We need the upper cover of a micro steering servo, closing the gear space and holding the axles' tops. Datum: middle of the servo's base, x toward the output, z up; mm.

- Joint at z 20, outline 29.2 × 13.5. A lip rises 0.5 inside, 0.58 from the outline.
- 1.4 screws come from below at x ±12.7, y ±4.8, tips at z 23.9.
- Pin 1.5 at x −0.2, top z 30.0, 50 N; its gear ends at z 27.95, and its 10.74 wheel spans z 21.6 to 24.3.
- Pin 0.8 at x −6.6, top z 26.05, 15 N; its 10.36 wheel reaches up to z 21.35, and the gear ends at z 24.45.
- Output at x 7.2: 10.9 wheel to z 27.85, shoulder to z 28.85, then a 6.0 journal, 40 N. Its lug, 2 wide, 5.4 long and along +x when centred, must stop at ±90° under 0.245 N·m.

A plate presses the sides with 40 N. Stay below z 31. Label 6.5 × 10. Volume 200,000.

The width is fixed and a 10.9 mm wheel turns inside it, so the side walls can be only 1.05 mm thick. That leaves 0.18 mm beside the output wheel. Four ribs, placed where the 10.74 mm wheel curves away, stiffen the walls against the plate.

PC-ABS moulds well at this thickness and changes size little with moisture, so the axle seats stay in place. The core forms all the seats. The pin seats have 0.01 mm of play and lead-ins, so the cover finds both pins. The collar's bore is 6.09 mm and serves as the output's plain bearing.

Two blocks stop the lug. They start 0.25 mm above the teeth and bear 57 N / (2.2 × 0.75 mm) = 35 MPa.

The roof is at z 30 over the output and z 27 over the lower gear, with a small cap over the long pin. The lower deck has a 7.4 × 11.6 mm label recess.

The model, in CadQuery:

```python
"""Gear cover."""

from math import radians, sqrt, tan
import cadquery as cq

LENGTH, WIDTH, CORNER = 29.2, 13.5, 0.5  # at the upper seam, where the case is widest
WALL = 1.1
GEAR_WALL = 1.05
ROOF = 1.0
DRAFT = 0.5
UPPER_SEAM, LOW_DECK, HIGH_DECK = 20.0, 27.0, 30.0
LIP_HEIGHT = 0.5
REBATE_INSET = 0.55
SCREW_X, SCREW_Y = 12.7, 4.8
COVER_COLUMN_R = 1.6
SCREW_D = 1.4
SCREW_LENGTH = 23.0
SCREW_HEAD_H = 0.9
SCREW_PILOT_D = 1.15
INSIDE_R = 0.3  # in the corners of the rooms
LEAD_IN = 0.15  # at the mouths of small holes
CENTRES = [6.2, 6.4, 6.4, 7.4]
THIRD_MODULE, THIRD_WHEEL, THIRD_SHIFT, THIRD_ADDENDUM = 0.3, 34, 0.0, 0.9
OUTPUT_X = 7.2
CENTRE_X = OUTPUT_X - CENTRES[3]
SECOND_X = CENTRE_X - CENTRES[2]
SHOULDER_X, SHOULDER_END = -4.9, 24.4  # where the shoulder begins to fall, and its height at the motor end
PANEL_WIDTH, NOSE_FOOT_X, NOSE_TOP_X = 12.5, -13.7, -12.7
LABEL_X, LABEL_LENGTH, LABEL_WIDTH, LABEL_DEPTH = -8.5, 7.4, 11.6, 0.2
DIMPLE_X, DIMPLE_D, DIMPLE_DEPTH, DIMPLE_PIP_D = -7.3, 1.9, 0.2, 0.9
BEVEL_WIDTH, BEVEL_HEIGHT, DECK_EDGE, SOFT_EDGE = 0.9, 0.6, 0.8, 0.15
BOSS_D, CAP_D, CAP_HEIGHT, COLLAR_D, COLLAR_HEIGHT, COLLAR_BEVEL = 8.6, 3.0, 0.7, 8.8, 0.3, 0.15
LOW_CEILING, HIGH_CEILING = LOW_DECK - LABEL_DEPTH - ROOF, HIGH_DECK - ROOF
STOP_THICKNESS, STOP_FROM = 2.4, 3.2
STIFFENER, STIFFENER_CLEAR = 0.9, 0.4  # ribs on the side walls, and their distance from the third wheel's tips
CENTRE_PIN_D, CENTRE_PIN_LENGTH, CENTRE_PIN_Z = 1.5, 12.5, 17.5
SECOND_PIN_D, SECOND_PIN_LENGTH, SECOND_PIN_Z = 0.8, 6.2, 19.85
PIN_LEAD_IN = 0.2
PIN_SLIP = 0.01
JOURNAL_PLAY = 0.09
END_FLOAT = 0.15
WHEEL_GAP = 0.25
SECOND_FACE = 1.5
THIRD_FACE = 2.7
OUTPUT_FACE = 3.3
SECOND_Z = 19.85
THIRD_Z = SECOND_Z + SECOND_FACE + WHEEL_GAP
OUTPUT_Z = THIRD_Z + THIRD_FACE + WHEEL_GAP
SECOND_TOP, THIRD_TOP = THIRD_Z + THIRD_FACE + END_FLOAT, OUTPUT_Z + OUTPUT_FACE + 0.1
LUG_WIDTH = 2.0
SPLINE_D = 6.0


def level(z, x=0.0):
    return cq.Workplane("XY", origin=(x, 0, z))


def rounded(length, width, radius):
    return cq.Sketch().rect(length, width).vertices().fillet(radius)


def case_plan(inset=0.0):
    """The outline of the case at the upper seam, less inset all round."""
    return rounded(LENGTH - 2 * inset, WIDTH - 2 * inset, max(CORNER - inset, 0.25))


def room(mouth, start, end, wall, column):
    """A room between the screw columns, from height start to its floor at end. It narrows by the draft from the height mouth on."""
    plans = []
    for z in (start, end):
        lean = abs(z - mouth) * tan(radians(DRAFT))
        less = 2 * (wall + abs(mouth - UPPER_SEAM) * tan(radians(DRAFT)) + lean)
        x, y = SCREW_X - column, SCREW_Y - column
        plan = (
            cq.Sketch()
            .rect(LENGTH - less, WIDTH - less)
            .rarray(2 * (SCREW_X + column), 2 * (SCREW_Y + column), 2, 2)
            .rect(4 * column + 2 * lean, 4 * column + 2 * lean, mode="s")
            .reset()
            .vertices(cq.selectors.BoxSelector((-x - 0.1, -y - 0.1, -1), (x + 0.1, y + 0.1, 1)))
            .fillet(column + lean)
            .reset()
            .vertices(">X or <X or >Y or <Y")
            .fillet(INSIDE_R + 0.15 - lean)
            .reset()
        )
        plans.append(plan.moved(cq.Location(cq.Vector(0, 0, z))))
    return cq.Workplane("XY").placeSketch(*plans).loft().edges(">Z").fillet(INSIDE_R)


def cone(x, y, z, bottom_r, top_r, height):
    return cq.Solid.makeCone(bottom_r, top_r, height, cq.Vector(x, y, z))


def cover_skin():
    """The outer shape of the gear cover, above the seam."""
    bevel_z, lean = HIGH_DECK - BEVEL_HEIGHT, (HIGH_DECK - LOW_DECK) * tan(radians(1))
    # Drafted block with round upper edges and corners
    skin = (
        level(UPPER_SEAM)
        .rect(LENGTH, WIDTH)
        .extrude(HIGH_DECK - UPPER_SEAM, taper=DRAFT)
        .edges(">Z")
        .fillet(DECK_EDGE)
        .intersect(level(UPPER_SEAM).placeSketch(case_plan()).extrude(HIGH_DECK - UPPER_SEAM + 1, taper=DRAFT))
    )
    # Bevelled step, low deck and falling shoulder
    skin = skin.cut(
        cq.Workplane("XZ")
        .polyline([
            (-LENGTH / 2, SHOULDER_END), (SHOULDER_X, LOW_DECK), (CENTRE_X, LOW_DECK), (CENTRE_X + lean, bevel_z), (CENTRE_X + BEVEL_WIDTH, HIGH_DECK),
            (CENTRE_X + BEVEL_WIDTH, HIGH_DECK + 1), (-LENGTH / 2, HIGH_DECK + 1),
        ])
        .close()
        .extrude(WIDTH, both=True)
    )
    skin = (
        skin.edges()
        .filter(
            lambda e: SHOULDER_END - 0.1 < e.Center().z < LOW_DECK + 0.01
            and e.Center().x < CENTRE_X - 1
            and abs(e.Center().x - SHOULDER_X) > 0.1
        )
        .fillet(SOFT_EDGE)
    )
    # Panel with its slanted nose
    foot = rounded(-NOSE_FOOT_X - 1, PANEL_WIDTH + 0.3, 0.4)
    top = rounded(-NOSE_TOP_X - 1, PANEL_WIDTH, 0.4)
    panel = (
        cq.Workplane("XY")
        .placeSketch(
            foot.moved(cq.Location(cq.Vector((NOSE_FOOT_X - 1) / 2, 0, SHOULDER_END - 0.2))),
            top.moved(cq.Location(cq.Vector((NOSE_TOP_X - 1) / 2, 0, LOW_DECK))),
        )
        .loft()
        .edges(">Z")
        .fillet(SOFT_EDGE)
    )
    skin = skin.union(panel)
    # Round boss over the third gear's pinion
    boss = (
        cq.Workplane("XZ", origin=(CENTRE_X, 0, 0))
        .polyline([(0, LOW_DECK), (BOSS_D / 2, LOW_DECK), (BOSS_D / 2 - lean, bevel_z), (BOSS_D / 2 - BEVEL_WIDTH, HIGH_DECK), (0, HIGH_DECK)])
        .close()
        .revolve(360, (0, 0, 0), (0, 1, 0))
    )
    skin = skin.union(boss)
    # Cap over the centre pin, collar round the shaft
    for x, diameter, height, edge in ((CENTRE_X, CAP_D, CAP_HEIGHT, 0.3), (OUTPUT_X, COLLAR_D, COLLAR_HEIGHT, 0.2)):
        skin = skin.union(level(HIGH_DECK, x).circle(diameter / 2).extrude(height, taper=5).faces(">Z").edges().fillet(edge))
    bore_r = (SPLINE_D + JOURNAL_PLAY) / 2
    skin = skin.cut(cone(OUTPUT_X, 0, HIGH_DECK + COLLAR_HEIGHT - COLLAR_BEVEL, bore_r, bore_r + COLLAR_BEVEL, COLLAR_BEVEL))
    # Label recess and dimple
    dimple_z = LOW_DECK - LABEL_DEPTH - DIMPLE_DEPTH
    return (
        skin.cut(level(LOW_DECK, LABEL_X).placeSketch(rounded(LABEL_LENGTH, LABEL_WIDTH, 0.4)).extrude(-LABEL_DEPTH, taper=10))
        .cut(cone(DIMPLE_X, 0, dimple_z, DIMPLE_D / 2 - DIMPLE_DEPTH, DIMPLE_D / 2, DIMPLE_DEPTH))
        .union(cone(DIMPLE_X, 0, dimple_z, DIMPLE_PIP_D / 2, DIMPLE_PIP_D / 4, 0.15))
    )


def make_gear_cover():
    mouth = UPPER_SEAM + LIP_HEIGHT
    # Rebate for the middle case's lip
    cover = cover_skin().cut(level(UPPER_SEAM).placeSketch(case_plan(REBATE_INSET)).extrude(LIP_HEIGHT, taper=3))
    # The room follows the outside one wall in
    hollow = (
        cq.Workplane("XZ")
        .polyline([
            (-LENGTH / 2, mouth), (LENGTH / 2, mouth), (LENGTH / 2, LOW_CEILING), (SHOULDER_X, LOW_CEILING),
            (-LENGTH / 2, SHOULDER_END - WALL - LABEL_DEPTH),
        ])
        .close()
        .extrude(WIDTH / 2, both=True)
    )
    nose_z = SHOULDER_END - 2 * WALL
    nose = (
        level(nose_z)
        .moveTo(NOSE_FOOT_X + WALL / 2, 0)
        .rect(-NOSE_FOOT_X, PANEL_WIDTH - 2 * WALL + 0.3, centered=(False, True))
        .workplane(offset=LOW_CEILING - nose_z)
        .moveTo(NOSE_TOP_X + WALL * 0.7, 0)
        .rect(-NOSE_TOP_X, PANEL_WIDTH - 2 * WALL, centered=(False, True))
        .loft()
    )
    high_plan = (
        cq.Sketch()
        .push([(CENTRE_X + WALL + LENGTH / 4, 0)])
        .rect(LENGTH / 2, WIDTH)
        .reset()
        .push([(CENTRE_X, 0)])
        .circle(BOSS_D / 2 - WALL)
        .reset()
        .clean()
    )
    hollow = (
        hollow.union(nose)
        .union(level(LOW_CEILING).placeSketch(high_plan).extrude(HIGH_CEILING - LOW_CEILING, taper=DRAFT))
        .intersect(room(mouth, mouth, HIGH_CEILING, GEAR_WALL, COVER_COLUMN_R))
    )
    cover = cover.cut(hollow)
    # Ribs stiffen the side walls on both sides of the third wheel
    clear_r = THIRD_MODULE * (THIRD_WHEEL / 2 + THIRD_SHIFT + THIRD_ADDENDUM) + STIFFENER_CLEAR
    outer = (WIDTH - GEAR_WALL) / 2
    for reach, ceiling in ((-CENTRES[2] / 2, LOW_CEILING), (CENTRES[3] / 2, HIGH_CEILING)):
        inner = sqrt(clear_r ** 2 - (abs(reach) - STIFFENER / 2) ** 2)
        cover = cover.union(
            level(ceiling, CENTRE_X + reach)
            .rarray(1, inner + outer, 1, 2)
            .rect(STIFFENER, outer - inner)
            .extrude(mouth - ceiling, taper=DRAFT)
        )
    # Bosses and seats for the two pins
    for x, ceiling, gear_top, pin_d, pin_top in (
        (CENTRE_X, HIGH_CEILING, THIRD_TOP, CENTRE_PIN_D, CENTRE_PIN_Z + CENTRE_PIN_LENGTH),
        (SECOND_X, LOW_CEILING, SECOND_TOP, SECOND_PIN_D, SECOND_PIN_Z + SECOND_PIN_LENGTH),
    ):
        face, seat_r = gear_top + END_FLOAT, (pin_d + PIN_SLIP) / 2
        cover = (
            cover.union(cone(x, 0, face, pin_d / 2 + ROOF, pin_d / 2 + ROOF + 0.1, ceiling - face))
            .cut(level(face, x).circle(seat_r).extrude(pin_top + END_FLOAT - face))
            .cut(cone(x, 0, face, seat_r + PIN_LEAD_IN, seat_r, PIN_LEAD_IN))
        )
    # Two blocks stop the output's lug; the teeth pass under them even when the gear is pulled up
    stop_z = OUTPUT_Z + OUTPUT_FACE + WHEEL_GAP
    cover = cover.union(
        level(stop_z, OUTPUT_X - LUG_WIDTH / 2 - STOP_THICKNESS / 2)
        .rarray(1, STOP_FROM + outer, 1, 2)
        .rect(STOP_THICKNESS, outer - STOP_FROM)
        .extrude(HIGH_CEILING - stop_z)
    )
    # The collar's bore is the output's upper bearing
    bore_r = (SPLINE_D + JOURNAL_PLAY) / 2
    cover = (
        cover.cut(level(HIGH_CEILING, OUTPUT_X).circle(bore_r).extrude(ROOF + COLLAR_HEIGHT))
        .cut(cone(OUTPUT_X, 0, HIGH_CEILING, bore_r + LEAD_IN / 2, bore_r, LEAD_IN))
    )
    # Pilots for the case screws, cored up to the roof against sink
    foot_r = SCREW_PILOT_D / 2 + 0.02
    for x, top in ((-SCREW_X, SCREW_HEAD_H + SCREW_LENGTH + 0.6), (SCREW_X, HIGH_CEILING - WALL / 2)):
        for y in (-SCREW_Y, SCREW_Y):
            cover = (
                cover.cut(cone(x, y, mouth, foot_r, foot_r - (top - mouth) * tan(radians(DRAFT)), top - mouth))
                .cut(cone(x, y, mouth, SCREW_D / 2, SCREW_PILOT_D / 2, 2 * LEAD_IN))
            )
    return cover


result = make_gear_cover()
```
